Needed: the front guide carrier of a rod actuator, 3,000 a year. It closes the tube and holds the parts that guide and seal the rod there. Depths count from the tube's front face.
- The tube offers a 45 mm bore that ends on a shoulder at 30 mm. A retaining ring's rear face lies at 4.5 mm.
- A chromed rod of 24.98 mm slides through at 300 mm/s.
- It carries a rod seal 25 x 33 x 7 mm, whose wiper lip stands 2 mm ahead of the seal's body.
- It carries a plain bush, 28.05 mm outside and 12 mm long.
- It carries a soft stop ring: 35 mm diameter, 4 mm thick, with a flange 36.8 x 1.7 mm at its foot. The piston must meet it at 31 mm.
- A stalled drive presses the stop forward with 1,740 N.
- Dry hall, some dust.

Seal and bush must share one axis with the outside, so the cover is turned from 6061-T6 with all three cut in one chucking. It is 25.5 mm long and fills the space between ring and shoulder. At 44.92 mm it slides into the bore by hand.

From the front come a 2 mm lip bored to 26.8 mm, which lets the wiper through, then the 33 mm seal groove, 7 mm wide. A land of 26 mm bore closes the groove and gives the 28 mm bush seat a step to stop on.

The rear recess is 3 mm deep, so the 4 mm stop stands 1 mm proud, at 31 mm. Its flange snaps behind a 35.4 mm lip into a 37.2 mm groove. The recess's floor takes the stop force, and around the seal groove 6 mm of wall remains to pass it on to the retaining ring. The outside is anodised, with the fits masked.

CAD program (build123d, mm):

```python
"""Rod cover. Z runs rearward from its own front face, which lies 4.5 mm behind the tube's front face."""

from build123d import *

LEAD_IN = 0.5
EDGE = 0.3
COVER_LENGTH = 25.5
COVER_D = 44.92
COVER_MOUTH, COVER_LIP, COVER_LAND = 26.8, 2, 26
SEAL_D = 33
SEAL_WIDTH = 7
BUSH_SEAT = 28
BUSH_LENGTH = 12
RECESS_DEPTH, RECESS_LIP_D, RECESS_GROOVE_D, RECESS_GROOVE = 3, 35.4, 37.2, 1.85


def half_section(outside, bore=None):
    """The sketch of a turned piece, from its outline and its bore, both in rising z."""
    inside = bore or [(0, outside[0][1]), (0, outside[-1][1])]
    with BuildSketch(Plane.XZ) as section:
        Polygon(*[(d / 2, z) for d, z in inside[:1] + outside + inside[:0:-1]], align=None)
    return section.sketch


def barrel(d, start, end, first=LEAD_IN, last=LEAD_IN):
    """A plain outside diameter with a chamfer at either end."""
    return [(d - 2 * first, start)] * bool(first) + [(d, start + first), (d, end - last)] + [(d - 2 * last, end)] * bool(last)


def bored(d, start, end, first=LEAD_IN, last=LEAD_IN):
    """A plain bore with a chamfer at either mouth."""
    return [(d + 2 * first, start)] * bool(first) + [(d, start + first), (d, end - last)] + [(d + 2 * last, end)] * bool(last)


COVER_RECESS_Z = COVER_LENGTH - RECESS_DEPTH
BUSH_Z = COVER_RECESS_Z - BUSH_LENGTH
COVER_OUTSIDE = barrel(COVER_D, 0, COVER_LENGTH, EDGE, 2 * LEAD_IN)
COVER_BORE = [*bored(COVER_MOUTH, 0, COVER_LIP, EDGE, 0), *bored(SEAL_D, COVER_LIP, COVER_LIP + SEAL_WIDTH, 0, 0),
              *bored(COVER_LAND, COVER_LIP + SEAL_WIDTH, BUSH_Z, 0, 0), *bored(BUSH_SEAT, BUSH_Z, COVER_RECESS_Z, 0),
              *bored(RECESS_GROOVE_D, COVER_RECESS_Z, COVER_RECESS_Z + RECESS_GROOVE, 0, 0), *bored(RECESS_LIP_D, COVER_RECESS_Z + RECESS_GROOVE, COVER_LENGTH, 0)]

with BuildPart() as cover:
    revolve(half_section(COVER_OUTSIDE, COVER_BORE), Axis.Z)

result = cover.part
```
